The fan unit of a dust collector is lowered into a sheet-steel barrel and bolted down. The barrel needs a flat rim that holds the unit and puts its impeller back in the same place each time. The datum is the barrel's axis.

- Barrel: 500 mm outside, 1.5 mm wall, upright; the rim closes its top edge.
- The 380 mm impeller has to pass through.
- The motor plate above has twelve M8 screws on a 450 mm circle, driven from above. Nobody can hold a nut below.
- Two 8 mm dowels project from the plate on the same circle, opposite each other and 15° from the nearest screws. A gauge in the same holes also centres the fan's inlet.
- A foam gasket lies between plate and rim.
- Load: a unit of about 30 kg, with 18 N·m of starting torque.
- 2,000 a year, in wood dust.

The rim is a flat ring, laser-cut from 3 mm S235 and welded to the barrel. Its outside is the barrel's own 500 mm. The 420 mm bore lets the impeller through with 20 mm all round, and leaves a land 40 mm wide for gasket and screws.

Twelve 10.5 mm holes take the collars of M8 weld nuts, which are fixed underneath before assembly, so the screws need no second hand. They stand about 118 mm apart round the gasket. The starting torque is only 18/0.225 = 80 N at that circle.

The dowels do the locating. One enters a round hole of 8.3 mm; the other enters a slot 8.3 mm wide and 10 mm long, which points at the axis. Two round holes would jam if the pins' 450 mm were over 0.3 mm out. The slot allows 1 mm either way, yet still stops the plate from turning. The 0.3 mm of clearance leaves room for powder coat.

The model, in CadQuery:

```python
"""Top ring."""

import cadquery as cq

BARREL_R = 250
TOP_RING_BORE = 420
TOP_RING_T = 3
PLATE_CIRCLE = 450
PLATE_BOLTS = 12
DOWEL_HOLE, DOWEL_SLOT = 8.3, 10  # in the top ring, one round and one radial, with room for the powder coat
DOWEL_PLACES = [(s * PLATE_CIRCLE / 2, 0) for s in (1, -1)]
WELD_HOLE = {5: 7, 6: 8, 8: 10.5}


def ring(outside, bore, h):
    return cq.Workplane("XY").circle(outside / 2).circle(bore / 2).extrude(h)


def bolted_ring(outside, t, hole_d):
    holes = (
        cq.Workplane("XY")
        .polarArray(PLATE_CIRCLE / 2, 180 / PLATE_BOLTS, 360, PLATE_BOLTS)
        .circle(hole_d / 2)
        .extrude(t)
    )
    return ring(outside, TOP_RING_BORE, t).cut(holes)


dowel_hole = cq.Workplane("XY").pushPoints(DOWEL_PLACES[:1]).circle(DOWEL_HOLE / 2).extrude(TOP_RING_T)
dowel_slot = cq.Workplane("XY").pushPoints(DOWEL_PLACES[1:]).slot2D(DOWEL_SLOT, DOWEL_HOLE).extrude(TOP_RING_T)

result = bolted_ring(2 * BARREL_R, TOP_RING_T, WELD_HOLE[8]).cut(dowel_hole).cut(dowel_slot)
```
